- Fixed half of a water-lubricated bearing that carries a thruster's rotor both radially and axially.
- Datum: duct axis, z = 0 at the outer clamping face, rotor toward minus z.
- Clamped between a fairing at z = 0 and an end ring at z = -2, inside a 180 mm bore. Six M4 screws on a 165 mm circle at 0, 54, 126, 180, 234 and 306°, and a 3 mm dowel at 90°, pass through.
- Centred by a 154.4 mm bore below z = -2.
- Stainless runner: 144.6 mm outside, end face from 118 mm outward at z = -4.5. It floats 0.4 mm either way.
- A larger rotor collar starts at z = -20.5 and floats too.
- Waterway: 117 mm. Pockets behind the ring must flood.
- 2,500 rpm, 608 N thrust, 60 N radial shared by two rings, one at the rotor's front and one, turned round, at its rear. Going ahead, the rotor turns anticlockwise seen from the front and bears on the front ring; going astern, both reverse. Magnets pull the rotor sideways as it is inserted.
- Sea water, sometimes silty. 300 a year.

Water is the only lubricant, so I choose a fine-weave phenolic laminate of the marine bearing grade. The ring is turned, and its grooves and wedges are milled.

The 145 mm journal gives 0.4 mm of play. The thrust face lies at z = -4.1. Twelve grooves, 1.2 mm deep, bring water to the pads, and four of them continue along the journal to flush it. Net of grooves the pads offer about 4,400 mm², so full thrust is 0.14 MPa. Each pad has a wedge, nearly 0.04 mm deep at the groove and running out over some 21°, to draw in a film.

A 3 mm cone of 15° at the journal's mouth lifts the rotor to the centre against the magnets. The lip ends at z = -19.5, clear of the floating collar. Twelve 3 mm vents in the grooves flood the pockets behind.

CAD program (FreeCAD, mm):

```python
"""Bearing ring. Journal and tapered thrust pads in one. Twelve grooves feed the pads, four of them flush the journal too, and vents flood the fairing's pockets."""

import FreeCAD as App
import Part
from FreeCAD import Vector
from math import cos, degrees, radians, sin, tan

BORE_D = 117
HOUSING_L = 100
LEAD_IN, EDGE = 0.5, 0.3
SLIP = 0.1
TOP = 90
CLEAR = {3: 3.4, 4: 4.5, 5: 5.5}
SEAT_D = 180
ROOM_L = 57
END_RING_L = 10
CAN_ID = 154.4
DOWEL_CLEAR = 3.2
RING_SCREW = 4
RING_PCD = 165
RING_ANGLES = (0, 54, 126, 180, 234, 306)
ROTOR_L = 72
JOURNAL_D = 145
END_PLAY = 0.8
FLANGE_T, LIP_L, MOUTH_L, MOUTH_ANGLE = 2, 15.4, 3, 15  # the mouth's cone lifts the rotor to the centre against the magnets' pull
GROOVES, FLUSH_GROOVES, GROOVE_R, GROOVE_LAND, GROOVE_DEPTH, FLUSH_END_D, VENT_D, VENT_PCD = 12, 4, 3, 0.5, 1.2, 149, 3, 137
PAD_D, WEDGE_ARC, WEDGE_DEPTH = JOURNAL_D - 2 * EDGE, 23, 0.04
GROOVE_ANGLES, FLUSH_ANGLES = ([(k + 0.5) * 360 / count for k in range(count)] for count in (GROOVES, FLUSH_GROOVES))
SPIGOT_L = (HOUSING_L - ROOM_L) / 2 - END_RING_L - FLANGE_T
BEARING_T = (HOUSING_L - ROTOR_L - END_PLAY) / 2 - SPIGOT_L
ORIGIN, X_AXIS, Z_AXIS = Vector(0, 0, 0), Vector(1, 0, 0), Vector(0, 0, 1)


def polar(r, angle, z=0):
    return Vector(r * cos(radians(angle)), r * sin(radians(angle)), z)


def half_section(*corners):
    """Half section of a turned piece. A corner is (diameter, z), then a chamfer."""
    sharp = [Vector(d / 2, 0, z) for d, z, *_ in corners]
    points = []
    for i, corner in enumerate(corners):
        if len(corner) == 3:
            for neighbour in (sharp[i - 1], sharp[(i + 1) % len(sharp)]):
                points.append(sharp[i] + (neighbour - sharp[i]).normalize() * corner[2])
        else:
            points.append(sharp[i])
    return Part.Face(Part.makePolygon(points + points[:1]))


def sector(inner_d, outer_d, arc, height):
    """Ring sector from the x axis anticlockwise, half its height below z = 0."""
    base = Vector(0, 0, -height / 2)
    outer = Part.makeCylinder(outer_d / 2, height, base, Z_AXIS, arc)
    return outer.cut(Part.makeCylinder(inner_d / 2, height, base))


def bearing_ring_section():
    flange, pilot, lip = SEAT_D - 2 * LEAD_IN, CAN_ID - SLIP, -BEARING_T - LIP_L
    mouth = JOURNAL_D + 2 * MOUTH_L * tan(radians(MOUTH_ANGLE))
    return half_section((BORE_D, -BEARING_T, EDGE), (JOURNAL_D, -BEARING_T), (JOURNAL_D, lip + MOUTH_L), (mouth, lip), (pilot, lip, 2 * LEAD_IN), (pilot, -FLANGE_T),
                        (flange, -FLANGE_T), (flange, 0), (BORE_D, 0, EDGE))


def water_groove(end_d):
    length, width, height = end_d - BORE_D + 4 * GROOVE_R, 2 * GROOVE_R + GROOVE_LAND, 2 * LIP_L
    groove = Part.makeBox(length, width, height, Vector(end_d / 2 - length, -width / 2, GROOVE_DEPTH - BEARING_T - height))
    return groove.makeFillet(GROOVE_R, groove.Edges)


def water_wedge():
    """Rises anticlockwise, seen from plus z, from a groove to its pad's land. That suits the front ring going ahead, and the rear one, which is turned round, going astern."""
    slope = degrees(WEDGE_DEPTH / polar((BORE_D + PAD_D) / 4, WEDGE_ARC).y)
    below = Part.makeBox(SEAT_D, SEAT_D, 2 * GROOVE_DEPTH, Vector(-SEAT_D / 2, -SEAT_D / 2, -2 * GROOVE_DEPTH))
    below = below.rotated(ORIGIN, X_AXIS, -slope).rotated(ORIGIN, Z_AXIS, WEDGE_ARC)
    return sector(BORE_D - GROOVE_R, PAD_D, 360 / GROOVES, GROOVE_DEPTH).common(below)


def hole(d, pcd, angle):
    return Part.makeCylinder(d / 2, 4 * BEARING_T, polar(pcd / 2, angle, -2 * BEARING_T))


ring = bearing_ring_section().revolve(ORIGIN, Z_AXIS, 360)
wedge = water_wedge().translated(Vector(0, 0, -BEARING_T))
for angle in GROOVE_ANGLES:
    ring = ring.cut(wedge.rotated(ORIGIN, Z_AXIS, angle))
for angle in GROOVE_ANGLES:
    groove = water_groove(FLUSH_END_D if angle in FLUSH_ANGLES else PAD_D)
    ring = ring.cut(groove.rotated(ORIGIN, Z_AXIS, angle))
for angle in GROOVE_ANGLES:
    ring = ring.cut(hole(VENT_D, VENT_PCD, angle))
for angle in RING_ANGLES:
    ring = ring.cut(hole(CLEAR[RING_SCREW], RING_PCD, angle))
ring = ring.cut(hole(DOWEL_CLEAR, RING_PCD, TOP))

result = ring
Part.show(result)
```
